Forty of these a year carry the modules in vehicle battery cases, two to a case, one under each row of feet. Along the case, from its middle, the feet's M8 screws come at −594, −450, −226, −82, 142, 286, 510 and 654 mm, and one M6 screw of the battery manager at −737 mm. All lie on one line, 54 mm from the case's inner side wall. The M8 × 25 screws pass through 12 mm feet and the M6 × 16 through a 4 mm foot; neither may touch the case's thin floor, which must stay unpierced. The inside is 1,594 mm long. Each row bears half of eight 52 kg modules.

The rail puts threads above a floor that can't be drilled. A flat bar shape of S235, 15 mm thick, does it: the M8 screws enter 25 − 12 = 13 mm and the M6 screw 16 − 4 = 12 mm, so at least 2 mm remains before the floor.

Its outline is laser-cut from plate, and its nine holes are then drilled and tapped. The uneven spacing follows the feet, so a module turned the wrong way finds no threads.

The rail is 70 mm wide with the holes on its middle line, so it ends 19 mm from the side wall and leaves room to weld it down. At 1,580 mm long it has 7 mm free at each end. The 208 kg of its row spreads over the whole length into the floor.

The model, in build123d:

```python
"""Module rail."""

from build123d import *

BATTERY = (850, 1600, 262)
MODULE_PITCH = 184
MODULE_RAIL = (70, 15)
MODULE_YS = [30 + (k - 3.5) * MODULE_PITCH for k in range(8)]
MODULE_TURNS, MODULE_KEY = [(-1) ** k for k in range(8)], 20  # every other module is turned round; its feet, off centre, fit no other way
BMS_Y = -737
CUT = Mode.SUBTRACT


def holes(d, spots):
    with Locations(*spots):
        Circle(d / 2, mode=CUT)


def plate(size, *drilled, radius=0):
    """A rectangular plate (a, b, thickness) with holes (diameter, spots)."""
    with BuildPart() as part:
        with BuildSketch():
            RectangleRounded(*size[:2], radius) if radius else Rectangle(*size[:2])
            for d, spots in drilled:
                holes(d, spots)
        extrude(amount=size[2])
    return part.part


result = plate((MODULE_RAIL[0], BATTERY[1] - 20, MODULE_RAIL[1]), (8, [(0, y + turn * MODULE_KEY) for y, turn in zip(MODULE_YS, MODULE_TURNS)]), (6, [(0, BMS_Y)]))
```
